Pressing this frame down 2 mm opens all the contacts of a burn-in socket. Datum at rest: socket centre, y lengthwise; z from 3.3 mm below the board's face.

- Push: up to 40 N on top, 8,000 times.
- Contact levers: 24 an end over a width of 11.7, inner faces at y 11.9 with no chip in and further out with one, tops at z 17.1 with corners rounded to 0.14. Drive them to y 13.3 with 0.6 N each; at rest, leave them free.
- Chip funnels stand inside: 22.9 x 15.6, rim at z 17.5, 12 mm apart. Tweezers must reach the chip there, at z 14 to 15.2.
- The base stops the frame at z 12.9 beyond y 7.75, and ends at z 9.5 between. Leg channels, 1.6 wide, at x ±8.4, y 10.85 to 12.75, narrowing to 11.1 to 12.5 at z 8.4, where ledges face down.
- Four return springs, 0.9 inside, end at z 14.9, x ±8.5, y ±9.25.
- Oven at 125 °C; 50,000 a year.

Each end bar hides a curved cam, 12.8 mm wide, so that it spans all 24 levers. Its nose starts just inside them and its arc wedges them outward as the frame drops. The opening runs on the funnels with about 0.1 mm of play lengthwise, which keeps the nose on the right side of the levers. With that play taken up, the nose reaches y 11.66, still 0.24 mm inside their faces.

The undersides of the ends lie at z 14.9, so they land after exactly 2.0 mm. Four tapered legs hook under the base's ledges by 0.44 mm and stop the upward travel. Straight openings through the corners let the mould form these hooks without slides.

I mould it in PPS with 40 % glass, for stiffness at 125 °C. The cams want polished steel in the mould, since friction adds to the push.

Low rails join the two ends, their tops at z 14.8, and drop below the chip when pressed. They are 11.3 mm long where they stand between the funnels, so they cannot catch when rising. Short spigots centre the springs.

The model, in build123d:

```python
"""Cover."""

from math import radians, tan
from build123d import *

LENGTH, WIDTH, CORNER_R = 28, 20, 0.4
TOP_Z = 20
DRAFT = 0.5
PLAY = 0.1
WALL = 1.1
LEAN = 3  # of edges along which the halves of a mould shut on each other
EDGE_R = 0.15
OPENING_W, OPENING_L, OPENING_R = 16, 23.2, 1  # runs on the funnels with 0.1 of play, so that each cam stays inside its levers
GAP_L, GAP_CHAMFER = 12.3, 0.6
RAIL_X, RAIL_Z = 7.25, 14.8
RAIL_L = 11.3  # 0.3 short, so that a rising rail can't catch under a funnel
RAIL_UNDER_Z, END_UNDER_Z, POST_Y = 12, 14.9, 7.6
PORT_W, PORT_L, PORT_AT = 1.8, 1.2, (8.5, 12.8)
RELIEF_W, RELIEF_DEPTH, RELIEF_Y, RELIEF_Z = 1.9, 0.6, 7.8, 17  # grooves in which the stub of the funnels' moulding gate runs free
HOLE_D, HOLE_AT = 1, (9, 9.9)
HOLE_DEPTH = 2.5
DIMPLE_W, DIMPLE_L, DIMPLE_R, DIMPLE_Y, DIMPLE_DEPTH, PIP_D = 1.8, 1.5, 0.5, 12.85, 0.3, 0.9
SCALLOP_R, SCALLOP_X, SCALLOP_DEPTH = 1.65, 10.45, 0.7
LEG_W, LEG_T, HOOK_Z = 1.4, 0.9, 8.4  # tapered legs
LEG_X, LEG_Y = PORT_AT[0] - PLAY, PORT_AT[1] - PORT_L / 2
BARB, HOOK_H, HOOK_RAMP = 0.65, 1.1, 0.9
CAM_W, CAM, CAM_LIP_Z = 12.8, [(11.5, 16.95), (12.6, 18.1), (13.4, 19.25)], 19.3  # arc that wedges the levers outward
SPRING_AT = (8.5, 9.25)
SPIGOT_D, SPIGOT_H = 0.7, 0.6


def up_from(z):
    return Plane.XY.offset(z)


def down_from(z):
    return -up_from(z)


def corners(x, y):
    return [(sx * x, sy * y) for sy in (1, -1) for sx in (1, -1)]


def side_gap():
    """The room over the cover's rails, with the chamfers of the two tall ends."""
    x, y, flare = WIDTH / 2 - GAP_CHAMFER, GAP_L / 2, 2 * GAP_CHAMFER
    side = [(x, -y), (x + flare, -y - flare), (x + flare, y + flare), (x, y)]
    with BuildPart() as gap:
        with BuildSketch(down_from(TOP_Z)):
            Polygon(*side, *[(-u, -v) for u, v in side], align=None)
        extrude(amount=TOP_Z - RAIL_Z, taper=LEAN)
    return gap.part


def ports():
    """The cover's corner openings, which run down to the faces of its hooks."""
    with BuildPart() as pins:
        with BuildSketch(down_from(TOP_Z)):
            with Locations(corners(*PORT_AT)):
                Rectangle(PORT_W, PORT_L)
        extrude(amount=TOP_Z - HOOK_Z, taper=2 * DRAFT)
    return pins.part


def leg_blanks():
    """The cover's legs, before the corner openings cut their hooks free."""
    barb = BARB + PLAY + (END_UNDER_Z - HOOK_Z) * tan(radians(LEAN))
    with BuildPart() as legs:
        with BuildSketch(down_from(END_UNDER_Z)):
            with Locations(corners(LEG_X, LEG_Y + (barb - LEG_T) / 2)):
                Rectangle(LEG_W, LEG_T + barb)
        extrude(amount=END_UNDER_Z - HOOK_Z + HOOK_H, taper=LEAN)
    return legs.part


with BuildPart() as cover:
    # Frame, with rails that stand in between the funnels
    with BuildSketch(down_from(TOP_Z)):
        RectangleRounded(WIDTH, LENGTH, CORNER_R)
    extrude(amount=TOP_Z - RAIL_UNDER_Z, taper=DRAFT)
    with BuildSketch(up_from(RAIL_UNDER_Z)):
        RectangleRounded(OPENING_W, OPENING_L, OPENING_R)
    extrude(amount=TOP_Z - RAIL_UNDER_Z, taper=DRAFT, mode=Mode.SUBTRACT)
    fillet(cover.edges().group_by(Axis.Z)[-1], EDGE_R)
    with BuildSketch(down_from(RAIL_Z)):
        with PolarLocations(RAIL_X + WALL / 2, 2):
            Rectangle(WALL, RAIL_L)
    extrude(amount=RAIL_Z - RAIL_UNDER_Z, taper=DRAFT)
    add(side_gap(), mode=Mode.SUBTRACT)
    with BuildSketch(up_from(RAIL_UNDER_Z)):
        with Locations((OPENING_W / 2, RELIEF_Y), (-OPENING_W / 2, -RELIEF_Y)):
            Rectangle(2 * RELIEF_DEPTH, RELIEF_W)
    extrude(amount=RELIEF_Z - RAIL_UNDER_Z, taper=DRAFT, mode=Mode.SUBTRACT)
    # Undersides of the ends, which land on the base's towers
    with BuildSketch(up_from(RAIL_UNDER_Z)):
        with GridLocations(0, 2 * POST_Y + LENGTH, 1, 2):
            Rectangle(2 * WIDTH, LENGTH)
    extrude(amount=END_UNDER_Z - RAIL_UNDER_Z, taper=DRAFT, mode=Mode.SUBTRACT)
    # Cams
    with BuildSketch(Plane.YZ):
        with BuildLine():
            ThreePointArc(*CAM)
            Polyline(CAM[-1], (LENGTH / 2, CAM_LIP_Z), (LENGTH / 2, END_UNDER_Z), (CAM[0][0], END_UNDER_Z), CAM[0])
        make_face()
        mirror(about=Plane.YZ)
    extrude(amount=CAM_W / 2, both=True, mode=Mode.SUBTRACT)
    # Legs with their hooks
    add(leg_blanks())
    for tip in cover.faces().group_by(Axis.Z)[0]:
        nose = max(tip.edges(), key=lambda e: abs(e.center().Y))
        chamfer(cover.edges().sort_by_distance(nose.center())[0], BARB, HOOK_RAMP, reference=cover.faces().sort_by_distance(tip.center())[0])
    add(ports(), mode=Mode.SUBTRACT)
    # Spigots for the springs
    with BuildSketch(down_from(END_UNDER_Z)):
        with Locations(corners(*SPRING_AT)):
            Circle(SPIGOT_D / 2)
    extrude(amount=SPIGOT_H, taper=3)
    # Holes, dimples and scallops in the top
    with BuildSketch(down_from(TOP_Z)):
        with Locations(corners(*HOLE_AT)):
            Circle(HOLE_D / 2)
    extrude(amount=HOLE_DEPTH, taper=DRAFT, mode=Mode.SUBTRACT)
    with BuildSketch(down_from(TOP_Z)):
        with GridLocations(0, 2 * DIMPLE_Y, 1, 2):
            RectangleRounded(DIMPLE_W, DIMPLE_L, DIMPLE_R)
    extrude(amount=DIMPLE_DEPTH, mode=Mode.SUBTRACT)
    with BuildSketch(up_from(TOP_Z - DIMPLE_DEPTH)):
        with GridLocations(0, 2 * DIMPLE_Y, 1, 2):
            Circle(PIP_D / 2)
    extrude(amount=DIMPLE_DEPTH / 2, taper=30)
    with BuildSketch(down_from(RAIL_Z)):
        with PolarLocations(SCALLOP_X, 2):
            Circle(SCALLOP_R)
    extrude(amount=SCALLOP_DEPTH, mode=Mode.SUBTRACT)

result = cover.part
```
